The saddle of a stone saw runs along its bridge. Its left flank needs a part that carries the cowl, closes against the rail bellows and meets the end buffer.

Datum: y runs backward from the head's vertical axis, z up from the saddle's mid-height. The saddle's left edge spans y 259 to 290 and z ±215, with M8 threads at y 274.5, z 0 and ±160. The cowl, about 47 kg and shared with the right flank, lies flat on the outside. Its M6 screws sit at (-140, -180), (-140, 160), (-140, 370) and (180, 370). The bellows' end frame covers y 268 to 317. Fixed cover strips on the bridge start at y 264, above z 220 and below z -223. With the ram at its top stop, which has 20 mm rubber buffers, the head's fork turns under the flank, from z -257 down. The 30 mm rubber buffer is centred at (316, 40). The drive can push 2.3 kN steadily and 6.8 kN at peak. The saddle and all that it carries weigh about a tonne and run at up to 0.83 m/s; a switch some 60 mm before the buffer makes the drive brake them. 60 a year.

One flat plate does all three jobs. I cut it from 9.53 mm S235, thick enough to tap M6 for the cowl and to sink M8 countersunk heads flush, so that the bellows' frame lies flat.

It spans y -175 to 315 and z -235 to 410, which leaves 35 mm or more round the cowl's screws. The lower edge clears the fork by 22 mm, more than the ram's 20 mm buffers can give when it runs onto its stop. At z -255 it would clear the fork by only 2 mm and be struck. The cowl's edge, at z -250, has only 7 mm, so I have asked its designer to raise it by 15 mm, to z -235 as well. Above and below the saddle it stops at y 256, 8 mm short of the cover strips. Between them a tab passes through to y 315. It gives the bellows 47 mm of face and catches nearly half of the buffer.

That tab is the weak spot. The steady 2.3 kN bends it with about 45 MPa and the 6.8 kN peak with some 130. S235 yields at 235 MPa. In 6.35 mm plate, which would do for the screws, the peak would give some 300 and leave the tab bent. Near the stops only the drive's push toward them could be limited, not its braking, as stopping a tonne from 0.83 m/s within 60 mm takes 5.7 kN. Such a limit would guard the tab only while it is set, so the tab itself must bear the peak. The thicker plate stands 3.2 mm further out, so I have asked the cowl's designer to make it 3.2 mm wider on this side. I have also asked the buffer's designer to move it back by as much, or the saddle loses that travel. A hit at full speed, with the switch dead, would still bend the tab.

CAD program (build123d, mm):

```python
"""Left saddle side."""

from functools import cache
from math import hypot
from build123d import *

CUT = Mode.SUBTRACT


def row(count, pitch, middle=0):
    return [middle + (k - (count - 1) / 2) * pitch for k in range(count)]


PL10 = 9.53  # the tab bears the drive's peak on the buffer
FACED = 31  # 31.75 plate, ground on both faces
CLEAR = {3: 3.4, 4: 4.5, 5: 5.5, 6: 6.6, 8: 9, 10: 11, 12: 13.5, 16: 17.5, 20: 22}
SUNK_HEAD = 17.92  # ISO 10642, M8
GUIDES = {45: (45, 38, 12, 105, 21, 70, 86, 139, 60, 60, 10, 17), 35: (34, 29, 8, 80, 17, 55, 70, 112, 50, 50, 8, 12), 20: (20, 17.5, 5, 60, 9, 30, 44, 77, 32, 36, 5, 6)}
BLOCK_HIGH = {size: g[5] for size, g in GUIDES.items()}
SEAT = 22
BRIDGE_FACE = 1755
SADDLE_BACK = BRIDGE_FACE - SEAT - BLOCK_HIGH[45]
RAM_BACK = 128
RAM_GAP = 100
Z_PLATE_Y = RAM_BACK + RAM_GAP
SADDLE_Y = Z_PLATE_Y + FACED
C_Y = SADDLE_BACK - FACED - SADDLE_Y
SADDLE_Z = 2140
SADDLE_HIGH = 430
SIDE_HOLES, COWL_HOLES = row(3, 160, SADDLE_Z), [(-140, 1960), (-140, 2300), (-140, 2510), (180, 2510)]
WAY = {"x": Vector(1, 0, 0), "y": Vector(0, 1, 0), "z": Vector(0, 0, 1)}


def ends(span):
    return tuple(sorted(span)) if isinstance(span, tuple) else (-span / 2, span / 2)


def across(axis, level):
    return {"x": Plane.YZ.offset(level), "y": Plane.XZ.offset(-level), "z": Plane.XY.offset(level)}[axis]


def outline(plane, corners):
    """A sketch through corners (u, v), or (u, v, radius) where it is rounded."""
    with BuildSketch(plane) as sketch:
        Polygon(*(c[:2] for c in corners), align=None)
        for radius in sorted({c[2] for c in corners if len(c) > 2 and c[2]}):
            fillet([v for v in sketch.vertices() if any(c[2:] == (radius,) and hypot(v.X - c[0], v.Y - c[1]) < 0.001 for c in corners)], radius)
    return sketch.sketch


def raised(sketch, axis, span, mode=Mode.ADD):
    extrude(sketch, ends(span)[1] - ends(span)[0], dir=WAY[axis], mode=mode)


def slab(axis, span, *corners, mode=Mode.ADD):
    raised(outline(across(axis, ends(span)[0]), corners), axis, span, mode)


def rod(d, axis, span, *at, mode=Mode.ADD):
    with BuildSketch(across(axis, ends(span)[0])) as sketch:
        with Locations(*(at or [(0, 0)])):
            Circle(d / 2)
    raised(sketch.sketch, axis, span, mode)


def holes(d, axis, span, *at):
    rod(d, axis, span, *at, mode=CUT)


def shifted(points, u=0, v=0):
    return [(a + u, b + v) for a, b in points]


@cache
def make_right_saddle_side():
    back, low, high = SADDLE_BACK - C_Y + 25, -SADDLE_HIGH / 2, SADDLE_HIGH / 2
    with BuildPart() as part:
        slab("x", PL10, (-175, -235, 5), (SADDLE_Y - 3, -235, 5), (SADDLE_Y - 3, low, 4), (back, low, 5), (back, high, 5), (SADDLE_Y - 3, high, 4), (SADDLE_Y - 3, 410, 5), (-175, 410, 5))  # the fork turns 22 under the lower edge
        with Locations(*(Plane((PL10 / 2, SADDLE_Y + FACED / 2, z - SADDLE_Z), z_dir=(1, 0, 0)) for z in SIDE_HOLES)):
            CounterSinkHole(CLEAR[8] / 2, SUNK_HEAD / 2, counter_sink_angle=90)
        holes(6, "x", 20, *shifted(COWL_HOLES, v=-SADDLE_Z))
    return part.part


piece = make_right_saddle_side()

with BuildPart() as part:
    mirror(piece, Plane.YZ)

result = part.part
```
